Two of these pieces, side by side, anchor the ram that tips a fork carrier.

- Datum: the centre of a square tube, 120 x 120 mm with 24 mm corner radii, which passes through both pieces and is joined to them.
- The ram's 50 mm pin, ground to 49.9 mm, lies 505 mm behind the datum and 137 mm below it. Its head is locked by an M8 screw 33 mm behind the pin's centre, from either side.
- The ram pushes with 126 kN at working pressure, shared by the two pieces. Its line stays within about 5 degrees of level.
- The ram's barrel, 115 mm in diameter, lies between the pieces, which stand 122 mm apart.
- The pin must still turn out by hand after years of dust.
- 80 a year.

Each plate takes 63 kN, almost level but below the tube, so the main load is bending in the plate's own plane. A flat plate set on edge suits that: 20 mm S355, laser cut. The bore is reamed after welding, so that both plates line up.

The outline is a taut band round the pin and the tube. It is about 200 mm deep just behind the tube. There the moment is some 10.5 kN m, giving 79 MPa, plus 16 MPa of direct load. At the pin, the lead-ins leave 18 mm of bore, and 63 kN on 50 x 18 mm is 70 MPa.

The tube's window is 121.6 mm square. Such tube is sold up to about 1 mm oversize, and a window with 0.6 mm of play on the nominal size would then be 0.4 mm too small; this one keeps 0.6 mm of play on the largest tube. The plate is welded with the window's front and top edges against the tube. That leaves a gap behind and below it, 1.6 mm on a tube of nominal size and about 2.6 mm on the smallest, and the weld's legs there are made larger by the gap. The tube's corners vary too: before plates are cut, those of each delivery must be measured, and the window's corner radii, drawn at 24 mm, cut no larger than the tube's smallest. About 29 mm of plate remains in front of the tube.

The eye has a radius of 55 mm, which leaves room for the M8 locking thread beside the bore. Lead-ins at both ends of the bore help the pin in. To let it out again, it has 0.1 mm of play. Paint would fill that and rust would seize it, so the bore must be masked when the piece is painted, and greased whenever the pin goes in.

The model, in FreeCAD:

```python
"""Platform tail, drawn from the side: x points backward and y up, and the tube's centre lies at (-2500, 800)."""

import math
import FreeCAD as App
import Part
from FreeCAD import Vector

PIN_LOCK = 8
LEAD_IN = 1
Z = Vector(0, 0, 1)


def polar(radius, angle):
    return radius * math.cos(math.radians(angle)), radius * math.sin(math.radians(angle))


TIP_BASE = (-1995, 663)
PLATFORM_TUBE, PLATFORM_AT = (120, 120, 12), (-2500, 800)  # width, height, wall
TUBE_PLAY = 1.6  # on the nominal size; a tube 1 mm oversize still has 0.6. The window's front and top lie against the tube
TIP_PIN_D = 50  # the pin at the tip ram's foot spans the width of its barrel


def belted(*circles):
    """The face that a taut band round the circles (x, y, r) encloses; they run anticlockwise."""
    touch = []
    for (x0, y0, r0), (x1, y1, r1) in zip(circles, circles[1:] + circles[:1]):
        touch.append(math.degrees(math.atan2(y1 - y0, x1 - x0) - math.acos((r0 - r1) / math.hypot(x1 - x0, y1 - y0))))
    on = lambda c, a: Vector(c[0], c[1], 0) + Vector(*polar(c[2], a), 0)
    edges = []
    for k, c in enumerate(circles):
        a, b = touch[k - 1], touch[k]
        edges.append(Part.Arc(on(c, a), on(c, a + (b - a) % 360 / 2), on(c, b)).toShape())
        edges.append(Part.LineSegment(on(c, b), on(circles[(k + 1) % len(circles)], b)).toShape())
    return Part.Face(Part.Wire(edges))


def pin_bore(spot, d, thickness):
    """The cutter for a pin's bore, with a lead-in at each end."""
    x, y = spot
    half = [(0, 0), (d / 2 + LEAD_IN, 0), (d / 2, LEAD_IN)]
    profile = half + [(r, thickness - z) for r, z in half[::-1]]
    points = [Vector(x + r, y, z) for r, z in profile]
    face = Part.Face(Part.makePolygon(points + points[:1]))
    return face.revolve(Vector(x, y, 0), Z, 360)


def locks(eyes, d):
    """Where the locking screws sit beside the pins."""
    return [(x + d / 2 + PIN_LOCK, y) for x, y in eyes]


def tube_window(thickness):
    tube_w, tube_h, wall = PLATFORM_TUBE
    w, h = tube_w + TUBE_PLAY, tube_h + TUBE_PLAY
    x, y = PLATFORM_AT[0] + TUBE_PLAY / 2, PLATFORM_AT[1] - TUBE_PLAY / 2
    box = Part.makeBox(w, h, thickness, Vector(x - w / 2, y - h / 2, 0))
    upright = [e for e in box.Edges if e.BoundBox.ZLength > thickness / 2]
    return box.makeFillet(2 * wall, upright)


def threaded_on_tube(face, thickness, eyes, d):
    cutters = [pin_bore(p, d, thickness) for p in eyes]
    cutters += [Part.makeCylinder(PIN_LOCK / 2, thickness, Vector(x, y, 0)) for x, y in locks(eyes, d)]
    cutters.append(tube_window(thickness))
    part = face.extrude(Z * thickness)
    for cutter in cutters:
        part = part.cut(cutter)
    return part


TAIL_T = 20

x, z = PLATFORM_AT

result = threaded_on_tube(belted((*TIP_BASE, 55), (x + 50, z + 44, 48), (x - 41, z + 41, 48), (x - 41, z - 41, 48)), TAIL_T, [TIP_BASE], TIP_PIN_D)
Part.show(result)
```
